For a toy robot's drive we need a wheel body that turns round a fixed gear housing. Levels are distances along the axle from the robot's middle, outward.

- The robot's side wall ends at 33.0.
- The housing is 44.9 mm across up to level 41.0, with a hub of 5.6 mm up to 41.25.
- The steel axle, 2.5 mm, ends at 47.0 and is knurled from 42 to 46.5. It drives the wheel with up to 50 mN m.
- A rubbery tyre, 48.3 mm in the bore as moulded and 7.3 wide, sits from 34.4 to 41.7; outside it is 54 mm.
- A domed cover is glued on from outside. Its edge lies at 41.7, and its three tapered 3 mm pegs stand on a radius of 13 and reach in to 41.4. Under the dome, room ends at 47.5 on the axis and at about 45.7 at radius 15.7.

Each wheel carries some 1.1 N, indoors. Yearly number: 400,000.

The housing fills the wheel from inside, so the wheel is a cup: a thin rim round the housing and a web beyond it. The rim's bore is 46 mm, which leaves 0.55 mm all round. The web starts at level 41.4, 0.15 mm off the housing's hub, and is 1.5 mm thick.

That leaves no length for a hub inside, so it stands outward under the dome, 6.5 mm across, and ends with the axle at 47.0. Its bore of 2.46 mm is pressed over the whole knurl, which bites into the plastic and carries the torque.

The tyre's seat is 49 mm, so the tyre is stretched by 0.7 mm and grips. A flange 52 mm across, at levels 33.4 to 34.4, keeps it from creeping inward; the cover's edge does so outside.

Three sockets with through holes take the cover's pegs, and ribs tie them to the hub. The part is injection moulded in ABS, with every feature along the axle.

CAD program (build123d, mm):

```python
"""Wheel. Its inner face, at level 33.4, lies on z = 0, and z points outward along the axle."""

import math
from build123d import *

DRAFT = 0.6  # degrees, in the holes for the cover's pegs
Z = Vector(0, 0, 1)
RUN = 0.15
PRESS = 0.04
AXLE_D = 2.5
AXLE_AT = 26
AXLE_L = 21
WHEEL_AT = 33.4
WHEEL_W = 8.3
TYRE_AT = 34.4
RIM_RS, WHEEL_FLANGE_R, WEB_AT, WEB_T, HUB_D = (23, 24.5), 26, 41.4, 1.5, 6.5  # the web lies flat beyond the housing
PEG_R, PEG_D, PEGS = 13, 3, 3


def slope(degrees):
    return math.tan(math.radians(degrees))


def polar(radius, degrees):
    return Vector(radius * math.cos(math.radians(degrees)), radius * math.sin(math.radians(degrees)))


def post(at, way, d, length, draft=DRAFT):
    """A round post or hole that is d across at its start, and widens by the draft along way."""
    plane = Plane(at, z_dir=way)
    if not draft:
        return Solid.make_cylinder(d / 2, length, plane)
    return Solid.make_cone(d / 2, d / 2 + length * slope(draft), length, plane)


def pegs(more=0):
    """The cover's tapered pegs, from the inner face of the wheel's web."""
    return [post(polar(PEG_R, 360 * k / PEGS) + Z * (WEB_AT - WHEEL_AT - WHEEL_W), Z, PEG_D + more, 10) for k in range(PEGS)]


(inner, outer), web, hub = RIM_RS, WEB_AT - WHEEL_AT, AXLE_AT + AXLE_L - WHEEL_AT
bore, flange = (AXLE_D - PRESS) / 2, TYRE_AT - WHEEL_AT
with BuildPart() as wheel:
    with BuildSketch(Plane.XZ):
        Polygon((inner, 0), (WHEEL_FLANGE_R, 0), (WHEEL_FLANGE_R, flange), (outer + 0.04, flange), (outer - 0.04, WHEEL_W - 0.4),
                (outer - 0.2, WHEEL_W), (outer - 2, web + WEB_T), (HUB_D / 2, web + WEB_T), (HUB_D / 2 - 0.1, hub), (bore, hub),
                (bore, web + 0.3), (bore + 0.3, web), (inner - 0.5, web), (inner - 0.1, web - 0.4), align=None)
    revolve(axis=Axis.Z)
    with BuildSketch(Plane.XY.offset(web + WEB_T)):  # sockets for the cover's pegs, tied to the hub by ribs
        with PolarLocations(PEG_R, PEGS):
            Circle(PEG_D / 2 + 1.2)
        with PolarLocations(PEG_R / 2 + 0.5, PEGS):
            Rectangle(PEG_R - 3, 1.1)
    extrude(amount=2.3)
    add([peg.translate(Z * WHEEL_W) for peg in pegs(RUN)], mode=Mode.SUBTRACT)

result = wheel.part
```
